Under the deck of a motion ride, one member on each side carries the seat's pedestal; 40 a year.

Datum is the front pedestal bolt. The second bolt is 280 mm behind it. Both are M10 and pass vertically through 18 mm steel tubes, 40 long, that take the clamping. The member runs straight fore and aft between two welded steel beams, 40 high. The rear one's face is 300 behind the datum, square to the run. The front one's face crosses the run's axis 167 ahead, its normal 60° off the axis. A 40 mm cross beam butts on the inner side 135 ahead. A cable clip's 4.8 mm tapping screw enters from below, 50 behind.

Each side carries 1 kN with its centre 0.75 m above the deck, tilted up to 18°. It is hidden, dry and welded in.

The tilt matters more than the weight. 1 kN x sin 18° at 0.75 m is 230 N m, which the bolts take as a pair of 0.8 kN forces, 280 mm apart. With half the weight added, the front bolt presses with 1.3 kN.

I use 40 x 40 x 2 mm box section in S235, flush with its neighbours top and bottom. As a simple beam of 467 mm it sees about 140 N m at that bolt. With both walls drilled for the 18 mm tube, that is some 65 MPa, and the welded-in tube gives back part of the loss.

Sawing is the whole forming job: square behind, 60° in front. The holes are 18.2 mm, so the tubes slide in before welding. The rear one leaves 11 mm of wall to the beam's end. The clip's screw gets a 3.8 mm pilot, drilled through both walls in one stroke.

The model, in CadQuery:

```python
"""Seat beam."""

import math
import cadquery as cq

WELD_PLAY = 0.2  # of a boss in its drilled hole
BEAM_CLIP_Y = 50
TOP_W, TOP_WALL, TOP_R, TOP_LONG = 40, 2, 4, 320
CRUSH_D = 18
PED_X = 250
PED_BOLTS = (0, 280)


def cos(degrees):
    return math.cos(math.radians(degrees))


def tan(degrees):
    return math.tan(math.radians(degrees))


PILOT = 3.8
TOP_INSIDE = TOP_LONG - TOP_W / 2
SEAT_BEAM_FROM = 2 * (PED_X * cos(30) - TOP_INSIDE)
SEAT_BEAM_MID = (SEAT_BEAM_FROM + TOP_INSIDE) / 2

# Box section along x about its middle. Holes (x, d) go down through both walls.
length = TOP_INSIDE - SEAT_BEAM_FROM
mitre = -60
holes = [(y - SEAT_BEAM_MID, CRUSH_D + WELD_PLAY) for y in PED_BOLTS] + [(BEAM_CLIP_Y - SEAT_BEAM_MID, PILOT)]
w, h, wall, r = TOP_W, TOP_W, TOP_WALL, TOP_R

inside = (
    cq.Workplane("XY")
    .box(length + 2 * w, w - 2 * wall, h - 2 * wall)
    .edges("|X")
    .fillet(r - wall)
)
plan = (
    cq.Workplane("XY")
    .polyline([
        (-length / 2 - w * tan(mitre), -w),
        (length / 2, -w),
        (length / 2, w),
        (-length / 2 + w * tan(mitre), w),
    ])
    .close()
    .extrude(h, both=True)
)
beam = (
    cq.Workplane("XY")
    .box(length + 2 * w, w, h)
    .edges("|X")
    .fillet(r)
    .cut(inside)
    .intersect(plan)
)

top = cq.Workplane("XY", origin=(0, 0, h / 2))
for x, d in holes:
    beam = beam.copyWorkplane(top).pushPoints([(x, 0)]).hole(d)

result = beam
```
